For a small upright slide that lifts a spray head, design the carriage. Heights are from the tops of its two guide blocks, lengths from its upper end.

- Blocks: 32 x 42 mm, centred at 21.5 and 64.5 mm, each with four M3 threads on 25 x 20 mm.
- Ball nut: 24 mm body 21 mm long, 40 mm flange with flats 30 mm apart that face the blocks and the lid, four M4 holes on a 32 mm circle at 30° to the flats, axis 13.5 mm high, entered from below. It must centre itself on its 12 mm screw.
- A fixed lid, 38 mm wide, has its edges at 27.9 mm, its underside between them at 29.5 mm and its top at 31.5 mm. The body's lips start 28 mm from the middle. The head plate must pass at 35 mm.
- Sealing bands, 11 x 0.4 mm, close both slots and have to get past the carriage.
- A steel sensor flag hangs 22.5 mm to one side, its upper face 4.8 mm below the block tops, on two M3 screws at 31 and 49 mm.

The head and payload weigh 5 kg; peak thrust is 1,070 N. 100 a year.

Everything meets within 40 mm of height, so carriage and nut housing are one block, milled from 6061-T6 bar, 88 x 54 mm.

Its main face stays 0.6 mm under the lid's edges. Two pads, 7 mm wide, rise through the slots to 35 mm and take the head plate on four M4 screws. Under each pad a 4 mm groove, curved to 10 mm radius, leads the band down and back up. Enough metal stays above it for threads 9.5 mm deep.

The nut's bore is 24.5 mm, which leaves about 0.5 mm of play for it to find the screw before its flange is tightened. Thrust goes into the end face through four M4 screws. That matters, since only 1.25 mm of metal lies under the bore.

The block screws are sunk deep. Two of their counterbores break into the nut's bore, but the heads stay about 0.5 mm clear of a centred nut; they must go in first. A skirt on one side carries the flag. The part is anodised.

CAD program (CadQuery, mm):

```python
"""Z carriage. Carriage and nut housing in one; a skirt on one side carries the sensor flag, and a band slides through a groove under each pad.

The tops of the guide blocks lie at z = 21; y runs down from the carriage's upper end.
"""

import math
import cadquery as cq

SIDES = (-1, 1)
UP = (0, 0, 1)
DOWN = (0, 0, -1)
RIGHT = (1, 0, 0)
BACK = (0, 1, 0)
PITCH = {3: 0.5, 4: 0.7}  # ISO 261 coarse threads
CLEAR = {3: 3.4}  # ISO 273 medium clearance holes
BORE_LEAD_IN = 0.5
BAND_LAP = 1
BAND_PLAY = 0.5
NUT_PLAY = 0.5  # a ball nut centres itself on its screw: its flange is tightened with the carriage at the top of its stroke
FLAG_T = 5
SENSOR_H = 5.5
SENSOR_GAP = 0.7  # to the flag; the sensors switch surely within 1.2
Z_FLOOR = 5
Z_AXIS = 34.5
Z_LID_W = 38
Z_BLOCK_H = 16
Z_BLOCK_SCREWS = (25, 20)
Z_BLOCK_Y = (21.5, 64.5)
Z_CARRIAGE_L, Z_CARRIAGE_W, Z_TABLE, Z_PAD, Z_PAD_W, Z_PAD_L, Z_SKIRT_X = 88, 54, 48.3, 56, 7, 68, 17
Z_GUIDES, Z_GUIDE_R, Z_BAND_WAY = ((17, 51.3), (43, 38.3)), 10, 4  # the bands' groove under each pad: its arcs' centres, its width
Z_NUT_D = 24
Z_NUT_PCD = 32
Z_NUT_SEAT = 22
Z_SCREW_WAY = 14
Z_SENSOR_X = 22.5
Z_FLAG_Y = 40
HEAD_SCREW_Y = (24, 64)
Z_NUT_BORE = Z_NUT_D + NUT_PLAY
Z_SKIRT_Z = Z_FLOOR + SENSOR_H + SENSOR_GAP + FLAG_T


def face_at(origin, out):
    """A workplane on the carriage, facing out."""
    return cq.Workplane(cq.Plane(origin, RIGHT, out))


def tapped(body, m, plane, spots, depth):
    """Cuts blind tapped holes; the drill goes ahead of the tap."""
    return body.copyWorkplane(plane).pushPoints(spots).cboreHole(m - PITCH[m], m, depth, depth + 2 * PITCH[m])


def corners(sizes, middle=(0, 0)):
    return [(middle[0] + a * sizes[0] / 2, middle[1] + b * sizes[1] / 2) for a in SIDES for b in SIDES]


def on_circle(pcd, angles):
    return [(pcd / 2 * math.cos(math.radians(a)), pcd / 2 * math.sin(math.radians(a))) for a in angles]


def strip(x0, x1, end, middle, guides, r, t):
    """A strip, t thick, that comes in level, runs over the outer guides and under the inner ones, of radius r, and leaves level."""
    inner, outer = guides
    rise, run = outer[1] - inner[1], outer[0] - inner[0]
    slope = math.atan2(rise, run) + math.asin((2 * r + t) / math.hypot(run, rise))

    def around(guide, radius, angle):
        """A point (y, z) above a guide, or below it if the radius is negative."""
        return middle - guide[0] + radius * math.sin(angle), guide[1] + radius * math.cos(angle)

    half = (
        cq.Workplane("YZ", origin=(x0, 0, 0))
        .moveTo(end, outer[1] + r)
        .lineTo(*around(outer, r, 0))
        .threePointArc(around(outer, r, slope / 2), around(outer, r, slope))
        .lineTo(*around(inner, -r - t, slope))
        .threePointArc(around(inner, -r - t, slope / 2), around(inner, -r - t, 0))
        .lineTo(middle, inner[1] - r - t)
        .lineTo(middle, inner[1] - r)
        .lineTo(*around(inner, -r, 0))
        .threePointArc(around(inner, -r, slope / 2), around(inner, -r, slope))
        .lineTo(*around(outer, r + t, slope))
        .threePointArc(around(outer, r + t, slope / 2), around(outer, r + t, 0))
        .lineTo(end, outer[1] + r + t)
        .close()
        .extrude(x1 - x0)
    )
    return half.union(half.mirror("XZ", (0, middle, 0)))


FLAG_SCREWS = (-9, 9)
Z_BAND_X = (Z_CARRIAGE_W - Z_PAD_W) / 2
Z_FLANK_X = Z_LID_W / 2 - BAND_LAP - BAND_PLAY
Z_CARRIAGE_Z = Z_FLOOR + Z_BLOCK_H
Z_NUT_SCREWS = on_circle(Z_NUT_PCD, (30, 150, 210, 330))
Z_PAD_SCREWS = [(s * Z_BAND_X, y) for s in SIDES for y in HEAD_SCREW_Y]

x = Z_CARRIAGE_W / 2
groove = strip(Z_FLANK_X, x, -2, Z_CARRIAGE_L / 2, Z_GUIDES, Z_GUIDE_R, Z_BAND_WAY)
pads = (
    cq.Workplane("XY", origin=(0, Z_CARRIAGE_L / 2, Z_TABLE))
    .pushPoints([(s * Z_BAND_X, 0) for s in SIDES])
    .rect(Z_PAD_W, Z_PAD_L)
    .extrude(Z_PAD - Z_TABLE)
)
skirt = cq.Workplane("XY", origin=(Z_SKIRT_X, 0, Z_SKIRT_Z)).box(
    x - Z_SKIRT_X, Z_CARRIAGE_L, Z_CARRIAGE_Z - Z_SKIRT_Z, centered=False
)
part = (
    cq.Workplane("XY", origin=(0, 0, Z_CARRIAGE_Z))
    .box(Z_CARRIAGE_W, Z_CARRIAGE_L, Z_TABLE - Z_CARRIAGE_Z, centered=(True, False, False))
    .union(pads)
    .cut(groove)
    .cut(groove.mirror("YZ"))
    .union(skirt)
)

# the screw's way, the nut's bore and the chamfer at its mouth
nut_face = face_at((0, Z_CARRIAGE_L, Z_AXIS), BACK)
part = part.copyWorkplane(nut_face).pushPoints([(0, 0)]).cboreHole(Z_SCREW_WAY, Z_NUT_BORE, Z_NUT_SEAT)
part = part.faces(">Y").edges("%CIRCLE").chamfer(BORE_LEAD_IN)

# screws: blocks, pads, nut, flag
part = (
    part.copyWorkplane(face_at((0, 0, Z_TABLE), UP))
    .pushPoints([p for y in Z_BLOCK_Y for p in corners(Z_BLOCK_SCREWS, (0, y))])
    .cboreHole(CLEAR[3], 6, Z_TABLE - Z_CARRIAGE_Z - 3)
)
part = tapped(part, 4, face_at((0, 0, Z_PAD), UP), Z_PAD_SCREWS, 9.5)
part = tapped(part, 4, nut_face, Z_NUT_SCREWS, 7.5)
part = tapped(part, 3, face_at((Z_SENSOR_X, Z_FLAG_Y, Z_SKIRT_Z), DOWN), [(0, y) for y in FLAG_SCREWS], 6)

result = part
```
